Each of a robot vacuum cleaner's two drive wheels needs a hub between its steel axle and a soft tyre that is moulded on to it, 56 mm outside and 15 wide. Taking the tyre's inner edge as zero and outward as positive, the axle is 3.93 mm thick, knurled from 1 to 9.5, with a head that bears at 11; the gearbox's bush ends at -0.7, and a fixed tube of 7 to 8.4 mm radius reaches to +2 to keep hair from the axle. The wheel passes 0.2 N m, carries 6 N in use and up to 56 N when someone leans on the machine, and 120,000 hubs are made a year.

The axle's knurl has to pass 200 N mm. At a radius of 1.97 mm that is 102 N, spread over 105 mm² of bore, or about 1 MPa. ABS stands that, and the tyre can be moulded straight over it.

The hub is a 48 mm rim and a 9 mm boss, joined by a 2 mm web. The web lies 8 to 10 mm from the inner edge, which leaves a deep hollow for the hair tube. Six ribs stiffen its outer side. The boss runs from -0.4 to 11, so it fills the space between bush and axle head with 0.3 mm to spare.

The mould parts at the web, and both sides draw freely. Keys at twelve places round the rim stand 1 mm proud, so the tyre can't creep round. A cored hole would taper over this length and grip the knurl at one end only. The seat is therefore moulded small and drilled to 3.9 mm in a jig.

The part in build123d (millimetres):

```python
"""Wheel hub. The axle lies along z, outward is +z, and the tyre's inner edge, the brief's zero, is at z = 16."""

import math
from functools import cache
from build123d import *

WALL = 2
RIB = 1.2
DRAFT = 1
FINE_DRAFT = 0.6
INSIDE_R = WALL / 2
RIB_R = 0.6
WHEEL_R = 28
TYRE_Z = (16, 31)
TYRE_T = 4
AXLE_Z = 27
HUB_SEAT = 3.9
CUT = Mode.SUBTRACT
ASIDE = Mode.PRIVATE
UP = (Align.CENTER, Align.CENTER, Align.MIN)


def lean(height, draft=DRAFT):
    return abs(height) * math.tan(math.radians(draft))


def peg(d, root, tip, draft=DRAFT, mode=Mode.ADD):
    """A round boss or cored hole, d across at its tip and wider by the draft at its root."""
    with Locations(Pos(0, 0, root) * Rot(0 if tip > root else 180, 0, 0)):
        if draft:
            Cone(d / 2 + lean(tip - root, draft), d / 2, abs(tip - root), align=UP, mode=mode)
        else:
            Cylinder(d / 2, abs(tip - root), align=UP, mode=mode)


def bore(d, z0, z1):
    peg(d, z0, z1, 0, CUT)


def cored(d, mouth, bottom):
    """A deep hole formed by a drafted pin, d across at its bottom."""
    peg(d, mouth, bottom, FINE_DRAFT, CUT)


def lead_in(d, z, way, size=0.4):
    """The chamfer at the mouth of a hole that runs from z in the given way."""
    peg(d - 0.2, z - way * 0.1, z + way * (size + 0.1), 45, CUT)


def tapered(sketch, root, tip, draft=DRAFT):
    """A sketch at the height root, drawn out to tip and narrowing by the draft."""
    solid = Solid.extrude(sketch.face(), (0, 0, abs(tip - root)))
    if draft:
        solid = solid.draft(solid.faces().sort_by(Axis.Z)[1:-1], Plane.XY, draft)
    return Pos(0, 0, root) * (solid if tip > root else solid.mirror(Plane.XY))


def oblong(w, l, r, grow=0):
    with BuildSketch() as plan:
        if r:
            RectangleRounded(w + 2 * grow, l + 2 * grow, r + grow)
        else:
            Rectangle(w + 2 * grow, l + 2 * grow)
    return plan.sketch


def pad(w, l, r, root, tip, draft=DRAFT, mode=Mode.ADD):
    """A block, rib or pocket, w by l with corners r at its tip and wider by the draft at its root."""
    add(tapered(oblong(w, l, r, lean(tip - root, draft)), root, tip, draft), mode=mode)


def spun(*points):
    """A solid of revolution about z through (radius, height) points; a third size rounds that corner."""
    with BuildPart() as body:
        with BuildSketch(Plane.YZ) as section:
            Polygon(*[point[:2] for point in points], align=None)
            for r, z, corner in (point for point in points if len(point) > 2):
                fillet(section.vertices().sort_by_distance((r, z))[0], corner)
        revolve(axis=Axis.Z)
    return body.part


def level(body, z):
    """The edges that lie at the height z."""
    return [edge for edge in body.edges() if all(abs((edge @ t).Z - z) < 0.001 for t in (0, 0.3, 1))]


def footed(part, z, r, way=1):
    """Each wall, rib or boss of the part as it stands on the level z, with a fillet round its foot; with way -1, as it hangs from it."""
    plate = Solid.make_box(400, 400, 40, Plane((-200, -200, z - 20 - 20 * way)))
    stood = [plate.fuse(solid) for solid in part.solids()]
    return [body.fillet(r, [edge for edge in level(body, z) if edge.length < 399]).cut(plate) for body in stood]


def axle_seat(d, mouth, bottom, drilled):
    """Cored small, then drilled for a press fit on the axle's knurl."""
    cored(d - 0.4, mouth, bottom)
    lead_in(d, mouth, -1)
    if drilled:
        bore(d, mouth, bottom)


@cache
def make_wheel_hub(drilled=True):
    r, z0, z1, web = WHEEL_R - TYRE_T, *TYRE_Z, AXLE_Z - 1
    with BuildPart() as hub:
        add(spun((0, z0 - 0.4), (4.3, z0 - 0.4), (4.5, web - WALL, INSIDE_R), (r - WALL, web - WALL, INSIDE_R), (r - WALL + 0.15, z0), (r - 0.15, z0),
                 (r, web - 1), (r - 0.1, z1), (r - WALL + 0.1, z1), (r - WALL, web, INSIDE_R), (4.6, web, RIB_R), (4.5, AXLE_Z), (0, AXLE_Z)))
        with BuildPart(mode=ASIDE) as spokes, PolarLocations(r / 2 + 3, 6):
            pad(r - 8.5, RIB, 0, web - 1, z1 - 1.5)
        add(footed(spokes.part, web, RIB_R))
        with PolarLocations(r, 12):  # keys for the tyre
            pad(2, 3, 0, web - 1, z0 + 2)
            pad(2, 3, 0, web - 1, z1 - 2, 2.6)
        axle_seat(HUB_SEAT, AXLE_Z, z0 - 1, drilled)
    return hub.part


result = make_wheel_hub()
```
